In each leg drive a ball screw's fixed end holds a stack of bearings on an 8 mm ground journal. From the screw's collar, the first 7 mm is a 608 ball bearing. A thrust bearing's shaft washer, 8 × 15.8 mm, begins at 10 mm. Design what stands between them.

It turns with the screw and passes the full push of the nut, 2.7 kN at most, from the 608's inner ring to the shaft washer. The inner ring's face ends at 12.5 mm diameter; outside that, the bearing stands still. A lock nut draws the stack together. The place is closed and lightly greased. Four drives per machine make 100 a year.

This is a plain ring 3 mm long, which fills the gap from 7 to 10 mm. The bore is 8.05 mm, so it slides over the journal without pushing it off centre.

The outside is 12 mm. That keeps it within the inner ring's 12.5 mm face and off the still part of the 608. The ring's area is π/4 × (12² - 8.05²) = 62 mm², and 2.7 kN presses it with 43 MPa. Soft 303 stainless bears that easily, so it needs no hardening, and no plating that would add to its length.

It is turned from bar: bore, outside and ends need only a lathe.

The model, in build123d:

```python
"""Thrust sleeve. z = 0 is its end on the 608, 7 mm from the screw's collar."""

import math
from functools import cache
from build123d import *

Z = Vector(0, 0, 1)


def trace(points, closed=False):
    """Lines through points (x, y) or (x, y, corner radius)."""
    spots, corners, edges = [Vector(p[0], p[1]) for p in points], [], []
    for k, p in enumerate(spots):
        if len(points[k]) == 2:
            corners.append((p, None, p))
            continue
        a, b, r = (spots[k - 1] - p).normalized(), (spots[(k + 1) % len(spots)] - p).normalized(), points[k][2]
        half = math.acos(a.dot(b)) / 2
        corners.append((p + a * r / math.tan(half), p + (a + b).normalized() * (r / math.sin(half) - r), p + b * r / math.tan(half)))
    for k, (start, middle, end) in enumerate(corners):
        if middle is not None:
            edges.append(Edge.make_three_point_arc(start, middle, end))
        if closed or k + 1 < len(corners):
            edges.append(Edge.make_line(end, corners[(k + 1) % len(corners)][0]))
    return edges


def outline(*points):
    return Face(Wire(trace(points, True)))


def lathe(profile, at=(0, 0, 0), along=Z, mode=Mode.ADD):
    """Revolves points (diameter, height) or (diameter, height, corner radius) about an axis."""
    place = Plane(at, z_dir=along).location
    revolve(place * (Plane.XZ * outline(*[(d / 2, *rest) for d, *rest in profile])), Axis(at, along), mode=mode)


@cache
def ring(inside, outside, length, edge=0):
    with BuildPart() as part:
        rim = [(outside - 2 * edge, 0), (outside, edge), (outside, length - edge), (outside - 2 * edge, length)] if edge else [(outside, 0), (outside, length)]
        lathe([(inside, 0), *rim, (inside, length)])
    return part.part


result = ring(8.05, 12, 3)
```
